A small air regulator, built 30,000 times a year, needs a replaceable valve seat in the floor between its supply space and its outlet chamber. Counting down from that floor, there is a 12.2 mm recess 0.75 mm deep for a 10 x 1 mm O-ring, then an M10 x 1 thread to 7.8 mm; a rubber valve face with a 45 degree cone closes upward on the seat, touching it on a 5.6 mm circle at 6.5 mm, and its 2.5 mm stem passes up through, to 5.3 mm above the floor when shut; the valve opens 1 mm downward. Above the floor, outlet holes begin 7.3 mm from the axis and a moving plate comes down to 3.5 mm; the supply is up to 7 bar.

Supply pressure pushes the seat up with at most 0.7 x 113 mm² = 79 N, about 1 MPa in the thread, so plastic will do. I turn it from acetal bar, which takes up little water and so keeps the rim's height.

The threaded shank reaches 6.5 mm down and ends in the sealing rim. A small 45 degree chamfer there, from 5.6 to 5 mm, meets the rubber on a narrow ring. The 5 mm bore leaves 15 mm² of air passage round the stem.

The head is 14 mm wide. That covers the O-ring's recess and clears the outlet holes by 0.3 mm. At 2.5 mm thick it stays 1 mm below the plate's lowest position. A slot 1.5 mm wide and 1.3 mm deep takes a notched screwdriver. A plain blade won't go in: the valve's stem stands in the middle, 5.3 - (2.5 - 1.3) = 4.1 mm above the slot's bottom, and still 3.1 mm when pushed down. A notch 3 mm wide and 5 mm deep in the blade clears it.

The part in CadQuery (millimetres):

```python
"""Regulator seat."""

import cadquery as cq

M10 = (10, 1)

SLOT_W = 1.5
SLOT_DEPTH = 1.3
FLOOR_Z = 10
SEAT_Z = 3.5

d, pitch = M10
root, end = round(d - 1.5 * pitch, 1), FLOOR_Z - round(1.55 * pitch, 1)
top = FLOOR_Z + 2.5

# Corners (diameter, z)
corners = [
    # an outside thread, with a chamfer at its tip and a relief at its shoulder
    (root, SEAT_Z),
    (d, SEAT_Z + (d - root) / 2),
    (d, end),
    (root, end),
    (root, FLOOR_Z),  # an O-ring under its head
    (14, FLOOR_Z),
    (14, top),
    # the bore
    (5, top),
    (5, SEAT_Z + 0.3),
    (5.6, SEAT_Z),
]

seat = (
    cq.Workplane("XZ")
    .polyline([(diameter / 2, z) for diameter, z in corners])
    .close()
    .revolve(360, (0, 0), (0, 1))
)

slot = (
    cq.Workplane("XY", origin=(0, 0, top - SLOT_DEPTH))
    .box(16, SLOT_W, 2, centered=(True, True, False))
)

result = seat.cut(slot)
```
